Joins a gearmotor to a mower's hull and carries the wheel's bearing and seal. x runs outward along the axle from the mower's centre plane; mm.
- Hull: flat seat at x 120, bore 34.3, three pilot holes for 3.9 screws on radius 24. A ring gasket, 34.2 × 40.6, works at 1.7 thick.
- Gearbox: shaft bush centred at x 109, face at x 112, spigot 14 × 2, four M3 threads on a 20 circle, screw heads 5.6 wide.
- Shaft: 12 diameter, but 14 from x 118 to the bearing. Bearing 12 × 28 × 8 from x 138, then a lip seal 12 × 30 × 7.
- Wheel, turning: a collar with a 40.2 bore from x 145 outward; the hub starts at x 158.
- Load: 77 N across the axle at x 161; 4.5 N m peak torque.
- Mud, grass, hose jets.
- 80,000 a year.

A gearbox bush at about x 109 shares the wheel load, so the bearing seat sees 77 × 52/33 = 121 N. The torque puts 4.5/(4 × 0.010) = 113 N sideways on each gearbox screw. PA6-GF30 is strong enough for that and moulds bearing seats well.

The body is a stepped tube. A 3 mm end wall takes the gearbox. Its screws go in through the open bearing bore, and their heads just fit inside the tube. Further out, eight crush ribs grip the bearing, so the moulded bore needn't be machined. The seal presses in behind it.

The tube ends at x 153.8, 4 mm short of the hub. It is about 34 mm across, which leaves 3 mm under the wheel's collar. That overlap keeps grass from winding onto the shaft.

The flange has three ears. A 1.7 mm spacer on each sets the gasket's squeeze, so tightening can't crush it.

CAD program (FreeCAD, mm):

```python
"""Axle housing. z here is the brief's x: outward along the axle, from the mower's centre plane."""

import math
import FreeCAD as App
import Part
from FreeCAD import Vector

WALL = 3
DRAFT = 1.5
BIG = (3.9, 13, 3.1, 4.4, 8.5)
PRESS = 0.1  # by which the circle inside the crush ribs is smaller than the bearing; the seal traps the bearing as well
GEARBOX_X = 112
MOUNT_X = 120
GASKET_T = 1.7
MOUNT_R = 24
MOUNT_BORE = 34
GEARBOX_PCD = 20
BEARING_X = 138
LIP_SEAL = (30, 7)


def tan(degrees):
    return math.tan(math.radians(degrees))


def polar(r, degrees):
    return r * math.cos(math.radians(degrees)), r * math.sin(math.radians(degrees))


def oblong(x, y, w, l, z, inset=0.0):
    """A rectangular wire at height z, moved inward by inset."""
    u, v = w / 2 - inset, l / 2 - inset
    corners = [(x - u, y - v), (x + u, y - v), (x + u, y + v), (x - u, y + v), (x - u, y - v)]
    return Part.makePolygon([Vector(a, b, z) for a, b in corners])


def post(x, y, root, tip, d, draft=0.75):
    """A round boss or core pin of diameter d at height root, narrowing toward height tip."""
    base, way, height = Vector(x, y, root), Vector(0, 0, math.copysign(1, tip - root)), abs(tip - root)
    if draft:
        return Part.makeCone(d / 2, d / 2 - height * tan(draft), height, base, way)
    return Part.makeCylinder(d / 2, height, base, way)


def turned(corners):
    """A section (r, z) turned about z."""
    section = Part.makePolygon([Vector(r, 0, z) for r, z in [*corners, corners[0]]])
    return Part.Face(section).revolve(Vector(0, 0, 0), Vector(0, 0, 1), 360)


def around(shape, count, start=0.0):
    return [shape.rotated(Vector(0, 0, 0), Vector(0, 0, 1), start + k * 360 / count) for k in range(count)]


def bearing_seat(d, floor, mouth, ribs=7):
    """A drafted bore; eight crush ribs, so long from its floor, grip a ring of diameter d."""
    end = floor + math.copysign(ribs, mouth - floor)
    crush = Part.makeLoft([oblong(d / 2, 0, 2, 2.4, floor), oblong(d / 2, 0, 2, 2.4, end, ribs * tan(1))], True, True)
    crush = crush.cut(post(0, 0, floor, mouth, d - PRESS, 0))
    return post(0, 0, floor, mouth, d + 0.2, -0.6).cut(around(crush, 8, 22.5))


def holes(places, z0, z1, d):
    return [post(x, y, z0, z1, d, 0) for x, y in places]


def circle_of(r, count, start=0.0):
    return [polar(r, start + k * 360 / count) for k in range(count)]


def lobe_plan(reach, d, z, inset=0.0):
    """An arm from the axis along x, round at its end, moved inward by inset."""
    x, y, r = reach + 0.3, 0.3, d / 2 - 0.3 - inset  # centres and radius of the end's two corners
    side, (u, v) = y + r, polar(r, 45)
    a, b = Vector(inset, -side, z), Vector(x, -side, z)
    c, e = Vector(x + r, -y, z), Vector(x + r, y, z)
    f, g = Vector(x, side, z), Vector(inset, side, z)
    return Part.Wire([
        Part.LineSegment(a, b).toShape(),
        Part.Arc(b, Vector(x + u, -y - v, z), c).toShape(),
        Part.LineSegment(c, e).toShape(),
        Part.Arc(e, Vector(x + u, y + v, z), f).toShape(),
        Part.LineSegment(f, g).toShape(),
        Part.LineSegment(g, a).toShape(),
    ])


def lobe(reach, d, root, tip):
    """A drafted arm, narrowing toward height tip."""
    return Part.makeLoft([lobe_plan(reach, d, root), lobe_plan(reach, d, tip, abs(tip - root) * tan(DRAFT))], True, True)


MOUNT_SCREWS = circle_of(MOUNT_R, 3)
SPACER_D = 7
FLANGE_X = MOUNT_X + GASKET_T
MOUNT_FLANGE_T = 3.5

(seal_d, seal_w), seal_x = LIP_SEAL, BEARING_X + 8
end = seal_x + seal_w + 0.8

housing = turned([
    (7.05, GEARBOX_X),
    (MOUNT_BORE / 2 - 0.7, GEARBOX_X),
    (MOUNT_BORE / 2 - 0.25, GEARBOX_X + 1),
    (MOUNT_BORE / 2 - 0.1, FLANGE_X),
    (21, FLANGE_X),
    (20.9, FLANGE_X + MOUNT_FLANGE_T),
    (17.4, FLANGE_X + MOUNT_FLANGE_T),
    (17.1, end),
    (15.5, end),
    (13.3, end - 3),
    (12.9, GEARBOX_X + WALL),
    (7.05, GEARBOX_X + WALL),
])
arm = lobe(MOUNT_R, 11, FLANGE_X, FLANGE_X + MOUNT_FLANGE_T).cut(post(0, 0, 110, 130, 36, 0))
housing = housing.multiFuse(around(arm, 3)).removeSplitter()
spacers = [post(x, y, FLANGE_X + 0.5, MOUNT_X, SPACER_D) for x, y in MOUNT_SCREWS]  # the screws clamp these, and not the gasket
housing = housing.multiFuse(spacers).removeSplitter()
housing = housing.cut([
    bearing_seat(28, BEARING_X, end + 1, 7.5),
    post(0, 0, seal_x, end + 1, seal_d - 0.18, -0.7),
    *holes(MOUNT_SCREWS, 118, 126, BIG[3]),
    *holes(circle_of(GEARBOX_PCD / 2, 4, 45), 110, 116, 3.3),
])

result = housing.removeSplitter()
Part.show(result)
```
